All the electronics of a small robot are wired on the bench on one tray, which is then lowered onto two cross bearers, 15 mm wide and 171 mm apart between centres, and screwed down 78 mm to each side of the centreline. It holds four boards with holes at 58 x 49, 72 x 72, 78 x 56 and 53 x 23 mm, batteries of 96 x 62 mm (350 g) and 105 x 34 mm (185 g) under 20 mm straps, four fuse holders with ears 46 mm apart, a relay with ears 38 mm apart, a small resistor with two holes 18 mm apart across the tray and 20 mm along it, a receiver, a protection board and, over the middle of the front bearer, a 22 x 15 mm block for a cable clamp. The smaller battery and the fuses must lie under a hatch 120 mm wide that spans 6 mm ahead of the rear bearer's centre to 70 mm behind it. The room is 200 x 380 mm, the load about 1 kg with jolts, and one tray is needed a year.

The hatch decides the layout. The fuse holders and relay stand in a row over the rear bearer, with the smaller battery 50 mm behind it. The longest fuse, 20 mm, reaches 10 mm ahead of the bearer's centre, so 4 mm of it lies under the deck; with 85 mm free above, it is pulled up and then back through the hatch. The heavier battery lies between the bearers, and the boards fill the rest of a 176 x 340 mm sheet.

I choose 4 mm plywood, because it is light, insulates and takes a screw hole anywhere. Each battery sits in a pocket 1.5 mm deep, cut 1 mm larger than the battery. The pocket stops it sliding, so the strap only has to hold it down. The strap passes through a slot on each side.

Windows under all four boards let air reach them, and those under the batteries and in free areas save mass. Solid wood stays round the fixings.

The router cuts pockets, windows and holes from the top in one set-up. The four fixing screws are countersunk.

The part in build123d (millimetres):

```python
"""Tray. X runs across from the centreline and Y back from the robot's nose tip, so the front bearer is at Y = 241; the top is at Z = 0."""

from build123d import *

def grid(length, width):
    """The corners of a rectangle about the origin."""
    return [(i * length / 2, j * width / 2) for i in (-1, 1) for j in (-1, 1)]


CLEAR = {2: 2.2, 2.5: 2.8, 3: 3.4, 4: 4.5, 6: 6.6}  # clearance holes
WOOD_HEAD = 6
ROUTER_R = 3.1
BEARER_Y = (241, 412)
TRAY_W, TRAY_T, TRAY_FRONT, TRAY_BACK, TRAY_SCREW_X = 176, 4, 148, 488, 78
TRAY_WINDOWS = [(-68, 283, 26, 60), (46, 337, 38, 22), (-42, 237, 52, 16), (42, 239, 52, 14), (-70, 460, 22, 42), (72, 375, 18, 44)]  # x, y, length, width
POCKET = 1.5
BOARDS = {"Computer": ((-30, 190), (58, 49)), "Interface": ((46, 190), (72, 72)),
          "Driver": ((-43, 353), (78, 56)), "Converter": ((46, 337), (53, 23))}  # centre and pitch of the holes
BATTERIES = {"Lead": (284, (96, 62, 25)), "LiPo": (462, (105, 34, 25))}  # y, size
STRAP_W = 20
FUSES = {name: (x, BEARER_Y[1]) for name, x in (("logic", 44), ("motor", -38), ("left", 22), ("right", -56))}
FUSE_EARS = [(0, -23), (0, 23)]
RELAY_AT = (-10, BEARER_Y[1])
RELAY_EARS = [(0, -19), (0, 19)]
RESISTOR_AT, RESISTOR_EARS = (32, 369), [(-9, -10), (9, 10)]
TRAY_SCREWS = [(s * TRAY_SCREW_X, y) for y in BEARER_Y for s in (1, -1)]
BOARD_BOLTS = [(x + i, y + j) for (x, y), pitch in BOARDS.values() for i, j in grid(*pitch)]
EAR_BOLTS = [(x + i, y + j) for (x, y), ears in [*((at, FUSE_EARS) for at in FUSES.values()), (RELAY_AT, RELAY_EARS), (RESISTOR_AT, RESISTOR_EARS)] for i, j in ears]
TRAY_BOLTS = BOARD_BOLTS + EAR_BOLTS

with BuildPart() as tray:
    with BuildSketch():
        with Locations((0, (TRAY_FRONT + TRAY_BACK) / 2)):
            RectangleRounded(TRAY_W, TRAY_BACK - TRAY_FRONT, 6)
        for name in ("Computer", "Interface", "Driver"):  # air windows
            centre, (length, width) = BOARDS[name]
            with Locations(centre):
                RectangleRounded(length - 12, width - 12, 6, mode=Mode.SUBTRACT)
        for x, y, length, width in TRAY_WINDOWS:
            with Locations((x, y)):
                RectangleRounded(length, width, 6, mode=Mode.SUBTRACT)
        for y, (length, width, _) in BATTERIES.values():
            with Locations((0, y)):
                RectangleRounded(length - 20, width - 20, 6, mode=Mode.SUBTRACT)
            with Locations((0, y - width / 2 - 1.5), (0, y + width / 2 + 1.5)):
                SlotCenterToCenter(STRAP_W + 1, 4, mode=Mode.SUBTRACT)
    extrude(amount=-TRAY_T)
    with BuildSketch():
        for y, (length, width, _) in BATTERIES.values():
            with Locations((0, y)):
                RectangleRounded(length + 1, width + 1, ROUTER_R)
    extrude(amount=-POCKET, mode=Mode.SUBTRACT)
    with Locations(*TRAY_BOLTS):
        Hole(CLEAR[2.5] / 2)
    with Locations(*TRAY_SCREWS):
        CounterSinkHole(CLEAR[3] / 2, WOOD_HEAD / 2, counter_sink_angle=90)

result = tray.part
```
